The belt that moves a dispenser's plate carriage turns round at an idler, which this part holds and with which the belt is tightened; 300 a year. Take as datum the flat bed's top, straight below the idler's axis: the axis is 23.1 up, the idler has an 11 mm sleeve for an M5 screw, and its rear end is the screw's side. In front of the sleeve the bed is free for 29 mm and has two M4 threads, 9 mm to each side and 18.5 mm ahead of the sleeve's front end. To the right a rubber buffer begins at 19.8 mm, and to the left the bed ends at 22 mm. Both belt strands pull to the right with up to 44 N each, in a place that may get damp.

An angle of 2 mm steel, laser-cut, bent once and zinc plated, is enough. The upright stands against the sleeve's front end and the foot runs forward, 27 mm, away from the belt.

The belt's 88 N acts parallel to the upright, and in that direction a sheet 36 mm wide is stiff. The pull tips the bracket with 88 x 23.1 = 2,030 N mm. Over screws 18 mm apart, that is 113 N each.

Two slots, 9 x 4.5, lie along the belt, so the whole bracket slides to tighten it and needs no separate tensioner. Being 18 mm to each side, it can move about 1.8 mm toward the buffer to slacken and the slots' full 2.5 mm the other way.

The upright ends 10 mm above the axis. Its 6.4 mm hole takes a pressed M5 nut, so the idler's screw goes in from the rear without a second spanner.

The part in CadQuery (millimetres):

```python
"""Idler bracket. Its slots tension the belt."""

import cadquery as cq

CLEAR = {3: 3.4, 4: 4.5, 5: 5.5}
CLINCH = {3: (4.2, 6.3, 1.5), 4: (5.4, 7.9, 2), 5: (6.4, 8.7, 2)}  # shank, body, height


def row(count, pitch, middle=0):
    return [middle + (k - (count - 1) / 2) * pitch for k in range(count)]


SKIRT_Z = 12
FLOOR_T = 2
FLOOR_TOP = SKIRT_Z + FLOOR_T
BED_T = 6
BED_TOP = FLOOR_TOP + BED_T
MGN12 = dict(w=12, h=8, pitch=25, holes=10, length=250, sunk=4.5, block=(45.4, 27, 13), under=3, screws=(20, 20), tapped=3.5)
BLOCK_TOP = BED_TOP + MGN12["block"][2]
SHEET_T = 2
CRANK_T = 3
BELT_T = 1
PULLEY_D = 12.22
IDLER_X = -160
PULLEY_Z = BLOCK_TOP + CRANK_T + BELT_T + PULLEY_D / 2
IDLER_Y = -26.5
IDLER_FEET = [(x, -45) for x in row(2, 18, IDLER_X)]


t, height = SHEET_T, PULLEY_Z - BED_TOP

# sheet with a square bend of inner radius t
bracket = (
    cq.Workplane("YZ")
    .moveTo(0, height + 10)
    .lineTo(0, 2 * t)
    .tangentArcPoint((-2 * t, 0), relative=False)
    .lineTo(-27, 0)
    .lineTo(-27, t)
    .lineTo(-2 * t, t)
    .tangentArcPoint((-t, 2 * t), relative=False)
    .lineTo(-t, height + 10)
    .close()
    .extrude(18, both=True)
)

shank = cq.Workplane("XZ", origin=(0, 0, height)).circle(CLINCH[5][0] / 2).extrude(t)
slots = (
    cq.Workplane("XY")
    .pushPoints([(x - IDLER_X, y - IDLER_Y) for x, y in IDLER_FEET])
    .slot2D(9, CLEAR[4])
    .extrude(t)
)

result = bracket.cut(shank).cut(slots)
```
